- A drone's compass board lies in a small open housing on the landing gear. This piece covers it and holds it down on its seat.
- Datum: the seat, z = 0, at the board's centre. The seat stands upright on the landing gear, with +y up and z level.
- Board: 16 × 11 mm, 1.6 thick, with 2.7 mm holes at (±5.2, 2). A chip 3 mm square in the middle stands up to z 2.4 and must not be touched.
- Housing: a pocket of 16.4 × 11.4 mm with 2 mm walls, whose rim is at z 2.8. Threads for M2.5 screws lie under the board's holes.
- Nothing magnetic may come near.
- Rain and wet grass reach it, and water must not stay inside.
- It comes off whenever the compass is changed.
- 150 a year.

The lid has to clamp the board, not the housing. If it sat on the rim, the board could rattle and the heading would wander. So two pillars, 5 mm across and 1.4 mm long, stand on the board round its screw holes, and the screws pass through them in 2.8 mm holes. The lid's underside then lies at z 3.0. It clears the chip by 0.6 mm and leaves a 0.2 mm seam above the rim.

That seam is too narrow to drain the pocket. Surface tension can hold 2 × 0.072 / (1000 × 9.81 × 0.0002) = 0.073 m of water in it, and from the pocket's top to the lid's lower edge there are only 13.4 mm to push it out. So the lid has a notch in the middle of its lower edge, 8 mm wide and 3 mm deep. Alone, it bares only the lowest 1 mm of the pocket, where surface tension can still hold 14.7 mm. The housing's designer is therefore asked for a gap of the same width behind it, through the lower wall from the rim down to the seat. Together they make a way out 8 mm wide, which can hold 2 × 0.072 / (1000 × 9.81 × 0.008) = 0.0018 m, less than the wall's thickness. Surface tension can also hold water in the 1.4 mm between board and lid, and what clings there has to dry.

The plate is 1.5 mm thick and 20.4 × 15.4 mm, flush with the housing's outside, with a 0.5 mm chamfer round the top.

PA12 is not magnetic and stands the wet. A piece this small, needed 150 times a year, is sintered from powder with its pillars in one go, outer face down.

The part in CadQuery (millimetres):

```python
"""Compass lid. The seat lies at z = 0. Two pillars clamp the board on it. Water leaves by the notch in the lower edge (-y), once the housing has a gap behind it."""

import cadquery as cq

CLEAR = {2: 2.3, 2.5: 2.8, 3: 3.3, 4: 4.4, 5: 5.3}  # clearance holes
BOARD_T = 1.6
COMPASS_BOARD, COMPASS_PLAY, COMPASS_SCREWS = (16, 11, BOARD_T), 0.2, [(5.2, 2), (-5.2, 2)]  # holes above the middle: it goes on one way only
COMPASS_DEPTH = 2.8
COMPASS_WALL = 2
COMPASS_LID = 1.5
COMPASS_DRAIN = (8, 3)  # notch in the lower edge: wide, deep; the housing's lower wall needs a gap behind it

inside = COMPASS_DEPTH + COMPASS_PLAY
beyond = COMPASS_PLAY + COMPASS_WALL

lid = (
    cq.Workplane("XY", origin=(0, 0, inside))
    .box(COMPASS_BOARD[0] + 2 * beyond, COMPASS_BOARD[1] + 2 * beyond, COMPASS_LID, centered=(True, True, False))
    .edges("|Z")
    .fillet(1 + beyond)
    .faces(">Z")
    .edges()
    .chamfer(0.5)
)

pillars = (
    cq.Workplane("XY", origin=(0, 0, BOARD_T))
    .pushPoints(COMPASS_SCREWS)
    .circle(5 / 2)
    .extrude(inside - BOARD_T)
)

# drain notch
notch = cq.Workplane("XY", origin=(0, -COMPASS_BOARD[1] / 2 - beyond, inside)).box(
    COMPASS_DRAIN[0], 2 * COMPASS_DRAIN[1], COMPASS_LID, centered=(True, True, False)
)

result = (
    lid.union(pillars)
    .faces(">Z")
    .workplane(origin=(0, 0, 0))
    .pushPoints(COMPASS_SCREWS)
    .hole(CLEAR[2.5])
    .cut(notch)
)
```
